Near the end of its outward stroke, an air cylinder must close its main outlet so that trapped air slows the piston. A ring on the rod does this by entering a lip seal in the front cover. The same ring passes the piston's push to the rod.

From the piston's front face:
- The piston has a recess 34.9 mm across round the rod
- The rod is 31.67 mm across up to its shoulder at 27 mm, with a fillet of 0.5 mm radius in the corner; the shoulder's flat face reaches 43.4 across
- With the piston home, the seal's lip touches at 5.8 mm. Its free bore is 49.8 and it suits a 50.8 plug
- The cover's opening round the ring is 54 mm
- Closing should start about 18 mm before the stop
- Clamping 39 kN, plus up to 31.4 kN of push; 500 mm/s; dry air

Quantity: 300 a year.

Two jobs set the shape: a smooth outside for the lip, and flat ends for the load. The outside is 50.8 mm, so the lip is stretched by 1 mm on diameter, and 1.6 mm of air is left all round in the cover.

The front 5 mm taper to 48 mm. The nose is smaller than the free lip, so it enters without catching. The taper reaches 49.8 mm at 23.8 mm from the piston, which puts the first contact 18 mm before the stop.

The 31.75 mm bore slides on the rod. At the shoulder about 638 mm² bear. Even if the whole push is added to the clamping, that is 70.4 kN or 110 MPa, which free-cutting steel carries. 

It is a simple bar part, turned and then nickel plated against rust. Chamfers of 0.5 mm clear the fillet at the rod's shoulder.

CAD program (FreeCAD, mm):

```python
"""Cushion sleeve."""

import FreeCAD as App
import Part
from FreeCAD import Vector

INCH = 25.4
CHAMFER = 0.5
PISTON_BORE = 1.25 * INCH
CUSHION_D, CUSHION_L, CUSHION_NOSE_D, CUSHION_TAPER_L = 2 * INCH, 27, 48, 5


def rim(shape, d, *heights):
    """The round edges of one diameter at the given heights."""
    rounds = [e for e in shape.Edges if isinstance(e.Curve, Part.Circle)]
    return [e for e in rounds if abs(2 * e.Curve.Radius - d) < 1e-3 and any(abs(e.Curve.Center.z - z) < 1e-3 for z in heights)]


def cushion_body():
    """The tapered outside, still without its bore."""
    straight = CUSHION_L - CUSHION_TAPER_L
    body = Part.makeCylinder(CUSHION_D / 2, straight)
    nose = Part.makeCone(CUSHION_D / 2, CUSHION_NOSE_D / 2, CUSHION_TAPER_L, Vector(0, 0, straight))
    return body.fuse(nose).removeSplitter()


sleeve = cushion_body().cut(Part.makeCylinder(PISTON_BORE / 2, CUSHION_L + 2, Vector(0, 0, -1)))
sleeve = sleeve.makeChamfer(CHAMFER, rim(sleeve, PISTON_BORE, 0, CUSHION_L) + rim(sleeve, CUSHION_D, 0))

result = sleeve
Part.show(result)
```
